- Job: carry two boards above a drone's sliding battery, and guide the battery's top. Datum: x right, y forward, z = 0 at the tips of the six posts that support this part.
- Posts: (±22, -38), (±23.4, -3), (±23.4, 34).
- Power board: underside at z = 3.8, holes at (±17.8, -21.8) and (±17.8, 33.8).
- Satellite module: rubber feet at z = 4, holes at (±13.5, -45) and (±13.5, -31).
- Top cover: two bosses end at z = 3, at (±16.5, -53), and are held from below.
- Battery: its top slopes from z = -0.34 at y = -42 to -0.98 at y = 31.5. It slides along y and needs its nose guided with 0.1 mm of play.
- A connector 23.8 mm wide passes down from the power board, from y = 28 forward.
- Wires rise along both side walls.
- Quantity: 20,000 a year.

All that stands on top lies within 1 mm of one height, so the tray is a flat 1.2 mm plate with bosses on top, moulded in PC-ABS in a plain two-part mould. Ears reach out to the six posts; between them the plate stays 43.2 mm wide and leaves the side walls to the wires.

Two rails, 1 mm wide, run under the plate. They deepen from 0.24 to 0.88 mm toward the front, which follows the battery's slope and keeps the 0.1 mm of play. Their rear ends are ramped so that the battery's nose doesn't catch.

The cover's screws pull on the tail corners. Their bosses are 6 mm across, with the heads sunk from below out of the battery's way, and a low rib on each side ties them toward the nearest support. A notch 24.2 mm wide in the front edge clears the connector by 0.2 mm a side. Three windows open the middle.

CAD program (CadQuery, mm):

```python
"""Tray. Heights count from the aircraft's own zero: the tips of the posts, z = 0 in the brief, lie at TRAY_Z."""

import math
import cadquery as cq

WALL, DRAFT, GAP = 1.2, 1, 0.2
BOSS_D = 3.8
PILOT_D = 1.3
CLEAR_D = 2
HEAD_ROOM_D = 3.6
TAIL_Y = -58
TRAY_Z = 55.9
RAIL_X = 14.4
RAIL_W = 1
RAIL_PLAY = 0.1
RAIL_START_Y = -48
RAIL_LEAD = 6
TRAY_SCREWS = [(22, -38), (23.4, -3), (23.4, 34)]
COVER_TAIL_SCREWS = [(16.5, -53)]
PACK_Z = 40.85
CASE_HALF_H = 14.85
CASE_FRONT_Y = 32.5
CASE_DRAFT = 0.5
HEAD_Y = -58.2
PLUG_W = 20
SOCKET_Y = CASE_FRONT_Y + 1.5
SOCKET_DEPTH = 5.9
SOCKET_FOOT_Y = 28
POWER_Z = 59.7
POWER_SCREWS = [(17.8, -21.8), (17.8, 33.8)]
SATELLITE_Z = 60.6
SATELLITE_SCREWS = [(13.5, -45), (13.5, -31)]
GROMMET_LIP = 0.7


def tan(degrees):
    return math.tan(math.radians(degrees))


def pairs(places):
    """Places on the right, with their twins on the left."""
    return [(side * x, y) for x, y in places for side in (1, -1)]


def whole(half):
    """The corners of a symmetric outline, from those of its right half."""
    return [*half, *((-x, y) for x, y in reversed(half))]


def posts(places, z0, z1, d, draft=DRAFT):
    """Round bosses or holes, d across at z0, that narrow toward z1 by the draft."""
    height = abs(z1 - z0)
    way = cq.Vector(0, 0, math.copysign(1, z1 - z0))
    post = cq.Solid.makeCone(d / 2, d / 2 - height * tan(draft), height, cq.Vector(0, 0, 0), way)
    return cq.Workplane("XY", origin=(0, 0, z0)).pushPoints(places).eachpoint(lambda loc: post.moved(loc))


def holes(places, depth, d):
    """Straight round holes, from the tray's underside up."""
    return cq.Workplane("XY", origin=(0, 0, TRAY_Z)).pushPoints(places).circle(d / 2).extrude(depth)


def bay(half, y):
    """Half the width or height of the bay between its rails, which narrows as the pack's case does."""
    return half + RAIL_PLAY - (y - HEAD_Y) * tan(CASE_DRAFT)


def bay_rails(face):
    """Two ramped rails under the tray, whose underside is at face; they guide the battery's nose from above."""
    ramp, end = RAIL_START_Y + RAIL_LEAD, CASE_FRONT_Y - 1
    side = [
        (RAIL_START_Y, face + 0.3),
        (RAIL_START_Y, face),
        *((y, PACK_Z + bay(CASE_HALF_H, y)) for y in (ramp, end)),
        (end, face + 0.3),
    ]
    rail = cq.Workplane("YZ", origin=(RAIL_X, 0, 0)).polyline(side).close().extrude(RAIL_W)
    return rail.mirror("YZ", union=True)


def tail_notch(edge):
    """Whether an upright edge is an inner corner beside the tail's screw lugs."""
    c = edge.Center()
    return abs(c.x) < 22 and -42 < c.y < -34


top = TRAY_Z + WALL
tail = [(21.6, TAIL_Y + 0.5), (21.6, -41), (23.4, -41), (23.8, -35), (21.6, -35)]
plan = [*tail, (21.6, -6.5), (25.6, -6.5), (25.6, 0.5), (21.6, 0.5), (21.6, 30.5), (26.4, 30.5), (26.4, 37.5)]

tray = cq.Workplane("XY", origin=(0, 0, TRAY_Z)).polyline(whole(plan)).close().extrude(WALL)
tray = tray.edges("|Z").filter(lambda e: not tail_notch(e)).fillet(1)
tray = tray.edges("|Z").filter(tail_notch).fillet(0.5)
tray = tray.union(bay_rails(TRAY_Z))

# these tie the top cover's tail screws to the tray's
x0, x1 = 18.4, 19.5
y0, y1 = COVER_TAIL_SCREWS[0][1], -27
tie_h = TRAY_Z + 2.9 - top
inset = tie_h * tan(DRAFT)
ties = (
    cq.Workplane("XY", origin=((x0 + x1) / 2, (y0 + y1) / 2, top))
    .rect(x1 - x0, y1 - y0)
    .workplane(offset=tie_h)
    .rect(x1 - x0 - 2 * inset, y1 - y0 - 2 * inset)
    .loft(ruled=True)
    .mirror("YZ", union=True)
)

tray = (
    tray.union(ties)
    .union(posts(pairs(POWER_SCREWS), top, POWER_Z, BOSS_D + 0.2))
    .union(posts(pairs(SATELLITE_SCREWS), top, SATELLITE_Z - GROMMET_LIP, BOSS_D + 0.4))
    .union(posts(pairs(COVER_TAIL_SCREWS), top, TRAY_Z + 3, 6))
    .cut(holes(pairs(COVER_TAIL_SCREWS), 1.8, HEAD_ROOM_D))
    .cut(holes(pairs(COVER_TAIL_SCREWS + TRAY_SCREWS), 4, CLEAR_D))
    .cut(posts(pairs(POWER_SCREWS + SATELLITE_SCREWS), SATELLITE_Z, TRAY_Z, PILOT_D + 0.05, 0.6))
)

# windows, and the notch for the socket: half width, y from, y to, corner radius
for half_w, start, end, r in (
    (13, -19, -2, 3),
    (13, 3, 21, 3),
    (9, -46, -30, 3),
    (PLUG_W / 2 + 2.1, SOCKET_FOOT_Y - GAP, SOCKET_Y + SOCKET_DEPTH, 0.3),
):
    window = (
        cq.Workplane("XY", origin=(0, (start + end) / 2, TRAY_Z))
        .rect(2 * half_w, end - start)
        .extrude(WALL)
        .edges("|Z")
        .fillet(r)
    )
    tray = tray.cut(window)

result = tray
```
